This member forms the right edge of a benchtop dispensing robot's base and carries one column of its bridge; 400 are needed a year. Measured inward from its outer face, back from its front end and up from its underside, it meets two cross members, 40 x 14 mm in section, whose ends stand 36 mm in, at 96 and 376 mm back and 7 mm up. The column bolts to the outer face with M6 screws at 406 and 451 mm back, 23 and 54 mm up, with 4 mm pins at 428 mm back, 7 and 70 mm up, and pushes sideways with 23 N at 371 mm up; M8 feet stand 20 mm in at 51 and 461 mm back and take up to about 200 N each, a 1.5 mm deck sheet must lie flush with the top at 78 mm, and the rear panel closes the end at 499.5 mm. Each cross member is held by two M6 screws 20 mm apart, with a 4 mm pin midway. A 2 mm floor sheet lies between the underside and the feet, on M4 screws 20 mm in at 146, 246 and 336 mm back. M4 screws also hold the front fascia to the outer face, at 7 mm back and 66 mm up and at 24 mm back and 40 mm up, and the rear panel to the end, 5 mm in at 7 and 56 mm up. Wires pass into the column through an 18 mm hole at 428 mm back and 38 mm up. The lower flange's inner edge takes M4 screws 7 mm up, for an earth wire at 431 mm back and for the mains wires' clips at 156 and 306 mm back.

Everything along this part needs the same few faces, so a constant section suits it: extruded 6063, sawn to 499.5 mm, drilled and anodised. It is a channel open to the inside, 36 mm wide and 78 mm high.

The web is 10 mm thick, which gives the column's M6 screws 10 mm of thread. The column's push makes 23 x 348 = 8 N m about the lower screws. Over their 31 mm spacing that is about 130 N for each upper screw.

The flanges are 14 mm thick. The lower one matches the cross members' height, gives the feet's M8 studs 12 mm of thread, and lets M6 screws pass through its full width into the cross members' ends. Their heads sink 6.5 mm into the outer face. Both column pins enter the ends of the flanges, where there is more metal than in the web. The inner part of the top lies 1.5 mm lower for the deck sheet.

The model, in CadQuery:

```python
"""Right side member. Its origin is at the outer face, front end and underside, with x pointing outward; the constants count from the machine's middle, its front and the bench."""

import math
import cadquery as cq

BOTH = (-1, 1)
PITCH = {3: 0.5, 4: 0.7, 5: 0.8, 6: 1, 8: 1.25, 12: 1}  # M12 x 1 is a fine thread, which this part doesn't use
CORE = {3: 2.5, 4: 3.3, 5: 4.2, 6: 5, 8: 6.8, 12: 11}
CLEAR = {3: 3.4, 4: 4.5, 5: 5.5, 6: 6.6, 8: 9}
SINK, SUNK = {3: 6.2, 4: 8, 5: 9.5, 6: 11}, {3: 3, 4: 2.5, 5: 5.5, 6: 6.5}
DOWEL_L = 10
DOWEL_PRESS = 3.98
DOWEL_SLIP = 4.02
DOWEL_PILOT = 3.8
DOWEL_SEAT = DOWEL_L / 2 + 0.3
SHEET = 1.5
BASE_W, DECK_Z = 520, 100
BASE_D = 535
FOOT_H, FLOOR_T = 20, 2
HALF, FLOOR_Z, REAR_Y = BASE_W / 2, FOOT_H + FLOOR_T, BASE_D - SHEET
SIDE_W, SIDE_Y, SLOT_W = 36, 34, 8
SIDE_WEB, SIDE_FLANGE = 10, 14
CROSS_Y = (130, 410)
CROSS_PITCH = 20
CROSS_Z = FLOOR_Z + SIDE_FLANGE / 2
FOOT_X, FOOT_Y, FLOOR_SCREW_Y = 240, (85, 495), (180, 280, 370)
FASCIA_SCREWS = ((41, 88), (58, 62))
REAR_SCREWS = (29, 78)
SIDE_EARTH_Y = 465
CLIP_Y = (190, 340)
COLUMN_SCREWS, COLUMN_WAY = [(y, z) for y in (440, 485) for z in (45, 76)], (462, 60)
COLUMN_DOWELS = [(462, z) for z in (29, 92)]


def side_member_section():
    """Corners in (x, z); a third number rounds that corner."""
    top, mid = DECK_Z - FLOOR_Z, -SIDE_W / 2
    return [(-SIDE_W, 0, 0.5), (0, 0, 0.5), (0, top, 2), (mid + SLOT_W / 2, top, 0.5), (mid + SLOT_W / 2, top - 4), (mid + 7, top - 4), (mid + 7, top - 9, 1),
            (mid - 7, top - 9, 1), (mid - 7, top - 4), (mid - SLOT_W / 2, top - 4), (mid - SLOT_W / 2, top - SHEET), (-SIDE_W, top - SHEET, 0.5),
            (-SIDE_W, top - SIDE_FLANGE, 0.5), (-SIDE_WEB, top - SIDE_FLANGE, 2), (-SIDE_WEB, SIDE_FLANGE, 2), (-SIDE_W, SIDE_FLANGE, 0.5)]


length = REAR_Y - SIDE_Y
section = side_member_section()

# Drilling planes, facing out of the part. Outside takes (y, z), inside and below take (y, 0), rear takes (z, 0).
outside = cq.Workplane("YZ", origin=(0, -SIDE_Y, -FLOOR_Z))
inside = cq.Workplane(cq.Plane(origin=(-SIDE_W, -SIDE_Y, CROSS_Z - FLOOR_Z), xDir=(0, 1, 0), normal=(-1, 0, 0)))
below = cq.Workplane(cq.Plane(origin=(FOOT_X - HALF, -SIDE_Y, 0), xDir=(0, 1, 0), normal=(0, 0, -1)))
rear = cq.Workplane(cq.Plane(origin=(-SIDE_WEB / 2, length, -FLOOR_Z), xDir=(0, 0, 1), normal=(0, 1, 0)))

member = cq.Workplane("XZ").polyline([p[:2] for p in section]).close().extrude(-length)
for radius in (0.5, 1, 2):
    corners = [p[:2] for p in section if p[2:] == (radius,)]
    member = (
        member.edges("|Y")
        .filter(lambda e: any(math.dist(c, (e.Center().x, e.Center().z)) < 1e-4 for c in corners))
        .fillet(radius)
    )

# Blind tapped holes are drilled three pitches deeper; press-fit dowel holes have a deeper pilot.
member = (
    member.copyWorkplane(outside)
    .pushPoints([(y + s * CROSS_PITCH / 2, CROSS_Z) for y in CROSS_Y for s in BOTH])
    .cboreHole(CLEAR[6], SINK[6], SUNK[6], SIDE_W)
    .pushPoints(COLUMN_SCREWS)
    .hole(6, SIDE_WEB)
    .pushPoints(COLUMN_DOWELS)
    .cboreHole(DOWEL_PILOT, DOWEL_PRESS, DOWEL_SEAT, DOWEL_SEAT + 0.9)
    .pushPoints([COLUMN_WAY])
    .hole(18, SIDE_WEB)
    .pushPoints(FASCIA_SCREWS[:1])
    .cboreHole(CORE[4], 4, 7.5, 7.5 + 3 * PITCH[4])
    .pushPoints(FASCIA_SCREWS[1:])
    .hole(4, SIDE_WEB)
)
member = (
    member.copyWorkplane(inside)
    .pushPoints([(y, 0) for y in CROSS_Y])
    .cboreHole(DOWEL_PILOT, DOWEL_SLIP, DOWEL_SEAT, DOWEL_SEAT + 0.9)
    .pushPoints([(y, 0) for y in (SIDE_EARTH_Y, *CLIP_Y)])
    .cboreHole(CORE[4], 4, 8, 8 + 3 * PITCH[4])
)
member = (
    member.copyWorkplane(below)
    .pushPoints([(y, 0) for y in FOOT_Y])
    .hole(8, SIDE_FLANGE)
    .pushPoints([(y, 0) for y in FLOOR_SCREW_Y])
    .hole(4, SIDE_FLANGE)
)
member = (
    member.copyWorkplane(rear)
    .pushPoints([(z, 0) for z in REAR_SCREWS])
    .cboreHole(CORE[4], 4, 10, 10 + 3 * PITCH[4])
)

result = member
```
